Drink must not creep along a stirrer's shaft into the bearing behind it. The seal for this place turns with the shaft and is taken off and washed by hand every night.

Datum: the rear face of the stirrer's hub, which pushes the seal on. The shaft is 11.94 mm in diameter; its first 1.5 mm behind the hub still has two flats. A fixed, smooth acetal face, 38 mm across, stands square to the shaft 14 mm behind the datum. In use the stirrer can float back and shorten that gap to 12.8 mm. The seal must stay tight over this travel without braking the shaft, which turns at 32 rpm.

About 170 mm of sugary drink stands above it, near 0 °C. Quantity: 6,000 a year, two per machine.

I mould this seal in silicone, which stays soft near freezing and is safe with food.

A solid hub, 24 mm across and 9 mm long, has a 10.6 mm bore. Stretched over the 11.94 mm shaft it grips without a clip and turns with it; most of its length lies beyond the flats.

From the hub a thin skirt flares back to a lip 32 mm across. The seal is 15.8 mm long in a 14 mm gap, so the lip is pressed in by 1.8 mm, and by 3 mm when the stirrer floats back. The skirt is only 1.4 to 1.8 mm thick and bends to take this up, which keeps the rubbing force low. Because it widens towards the fixed face, the drink's own pressure pushes the lip on. The lip runs 3 mm inside that face's edge.

CAD program (OpenSCAD, mm):

```openscad
// Bell seal.

$fn = 96;

CYLINDER_Y = [-176, 120];
SHAFT_D = 12;
HUB_Y = [-214, -194];
CAP_T = 4;
BELL_PRELOAD = 1.8;

long = CYLINDER_Y[0] - CAP_T - HUB_Y[1] + BELL_PRELOAD;

// z = 0 at the auger's hub; its lip presses on the cap
rotate_extrude()
    polygon([
        [SHAFT_D / 2 - 0.7, 0],
        [12, 0],
        [12, 8.3],
        [16, long - 0.8],
        [16, long],
        [14.8, long],
        [10.3, 9],
        [SHAFT_D / 2 - 0.7, 9],
    ]);
```
